Two axes in a robot's wrist are each driven by a toothed belt, and both use this driven wheel: 1,600 a year. Measure from the shoulder on the shaft.
- Shaft: 8 mm, ending at 6.2 mm, M3 thread in the end, keyway for a key 2 wide and 6 long with a round inner end.
- Belt: HTD 3M, 6 mm wide. It runs from 0.6 to 6.6 mm on one axis and from 1.1 to 7.1 mm on the other.
- Driving wheel: 24 teeth, ratio 1:1. It guides the belt's edge nearest the shoulder.
- A cover's inside stands 10 mm from the shoulder.
- Peak torque 0.46 N m, reversing; 6,000 rpm at most.
- Surroundings are dry, and the wheel must come off with hand tools.

Ratio 1:1 fixes 24 teeth, 22.2 mm over the tips. The belt pulls with only 0.46 / 0.0115 = 40 N, so light aluminium 6061 does, turned, with milled grooves and a broached keyway.

The 10 mm under the cover shapes the rest:

- The wheel is 8.5 mm wide. Its teeth are 7.3 mm long, which takes the belt in both of its positions.
- The single rim, 26 mm across, is on the outer side, because the driving wheel guides the inner edge.
- The hub is 6.5 mm long, 0.3 mm longer than the shaft, so that a washer and an M3 screw clamp it to the shoulder. They start in a recess 13 mm across and 2 mm deep in the rim's side. The screw's head then ends 9.2 mm from the shoulder, 0.8 mm short of the cover.
- The key sees 0.46 / 0.004 = 115 N on 0.8 × 5 mm of straight flank, or 29 MPa.

The model, in CadQuery:

```python
"""Wrist pulley. z = 0 is the rim's outer face; the shaft's shoulder is at z = 8.5."""

import math
import cadquery as cq

pitch, width, teeth = 3, 6, 24  # HTD
line, groove, deep, tip = 0.38, 1.9, 1.3, 0.25  # pitch line over the tips, groove diameter and depth, tip radius
PULLEY_RIM = 1.2
key_wide, washer_d = 2, 12
bore, key = 8, 6  # key: its length
EDGE = 0.4

pulley_wide = width + 2.5
hub_long = key + 0.5
tip_d = round(pitch * teeth / math.pi - 2 * line, 2)
rim_d = round(tip_d + pitch + 0.5)
recess = washer_d + 1
recess_deep = pulley_wide - hub_long
key_deep = bore / 2 + 0.4 * key_wide + 0.3  # from the axis

toothed = (
    cq.Workplane("XY", origin=(0, 0, PULLEY_RIM))
    .circle(tip_d / 2)
    .extrude(pulley_wide - PULLEY_RIM)
)
grooves = (
    cq.Workplane("XY")
    .polarArray(tip_d / 2 - deep + groove / 2, 180 / teeth, 360, teeth)
    .circle(groove / 2)
    .extrude(pulley_wide + 1)
)
toothed = toothed.cut(grooves)
toothed = (
    toothed.edges("|Z")
    .filter(lambda e: abs(e.Center().y) > 0.1 and math.hypot(e.Center().x, e.Center().y) > tip_d / 2 - 0.001)
    .fillet(tip)
)

bore_room = (
    cq.Workplane("XZ")
    .polyline([
        (0, 0),
        (recess / 2 + EDGE, 0),
        (recess / 2, EDGE),
        (recess / 2, recess_deep),
        (bore / 2 + EDGE, recess_deep),
        (bore / 2, recess_deep + EDGE),
        (bore / 2, pulley_wide - EDGE),
        (bore / 2 + EDGE, pulley_wide),
        (0, pulley_wide),
    ])
    .close()
    .revolve(360, (0, 0), (0, 1))
)
keyway = cq.Workplane("XY").box(key_deep, key_wide, pulley_wide, centered=(False, True, False))

wheel = (
    cq.Workplane("XY")
    .circle(rim_d / 2)
    .extrude(PULLEY_RIM)
    .faces("<Z")
    .edges()
    .chamfer(EDGE)
    .union(toothed)
    .cut(bore_room)
    .cut(keyway)
)

result = wheel
```
